- Needed: 800 a year, two for each welding robot.
- Holds the harness's sleeve down inside the hollow lower arm, so that it bends only where it should.
- The sleeve is 30 mm thick and lies in a split rubber liner, 34 mm outside and 22 mm long.
- It rests on a flat milled pad, 84 mm across the sleeve and 26 mm along it. Datum: the pad's centre.
- The pad has two M6 threads, 31 mm to each side of the sleeve's middle.
- The harness flexes at every swing of the arm. It must not creep, and no edge may reach the sleeve.
- Dust, spatter and splashes come in through open windows in the arm.

A strap over the liner with a foot on each side is enough, and 1.5 mm sheet makes it. I cut a strip of DC01 by laser, bend it four times and zinc it.

The inside is 34 mm wide, the liner's own size, but only 33.5 mm high. Tightening the feet onto the pad therefore squeezes the rubber by 0.5 mm, and that grip stops the creep whatever the screw torque. The strap is 18 mm wide, so the 22 mm liner stands out 2 mm at each end and keeps the sheet's edges off the sleeve.

The 6.6 mm holes sit 31 mm out. An M6 head then clears the bend by 6 mm, and the foot runs on 8 mm past the hole's centre, still on the pad.

CAD program (FreeCAD, mm):

```python
"""Sleeve clamp."""

import math
import FreeCAD as App
import Part
from FreeCAD import Vector

CLEAR = {3: 3.4, 4: 4.5, 5: 5.5, 6: 6.6, 8: 9, 10: 11, 12: 13.5, 14: 15.5}  # clearance holes


def rounded_wire(corners, level=0):
    """A closed outline through square corners (y, z[, radius]) at x = level."""
    pts = [Vector(level, c[0], c[1]) for c in corners]
    runs = []
    for k, p in enumerate(pts):
        a = (p - pts[k - 1]).normalize()
        b = (pts[(k + 1) % len(pts)] - p).normalize()
        if len(corners[k]) > 2:
            radius = corners[k][2]
            middle = p + (b - a) * (radius * (1 - math.sqrt(0.5)))
            runs.append((p - a * radius, middle, p + b * radius))
        else:
            runs.append((p,))
    edges = []
    for run, following in zip(runs, runs[1:] + runs[:1]):
        if len(run) > 1:
            edges.append(Part.Arc(*run).toShape())
        edges.append(Part.LineSegment(run[-1], following[0]).toShape())
    return Part.Wire(edges)


SLEEVE_D = 30
CLAMP_T = 1.5
CLAMP_WIDTH = 18
CLAMP_TOE = 8
CLAMP_GRIP = 0.5
CLAMP_LINER = 2  # the wall of the rubber bush under each saddle
d = SLEEVE_D + 2 * CLAMP_LINER
span = 62
screw = 6

t, w, h, tip = CLAMP_T, d / 2, d - CLAMP_GRIP, span / 2 + CLAMP_TOE
inside = [(w, h, t), (w, 0, 2 * t), (tip, 0)]
outside = [(tip, t), (w + t, t, t), (w + t, h + t, 2 * t)]
half = inside + outside
outline = half + [(-y, *rest) for y, *rest in half[::-1]]

part = Part.Face(rounded_wire(outline, -CLAMP_WIDTH / 2)).extrude(Vector(CLAMP_WIDTH, 0, 0))
for y in (-span / 2, span / 2):
    part = part.cut(Part.makeCylinder(CLEAR[screw] / 2, t, Vector(0, y, 0)))

result = part
Part.show(result)
```
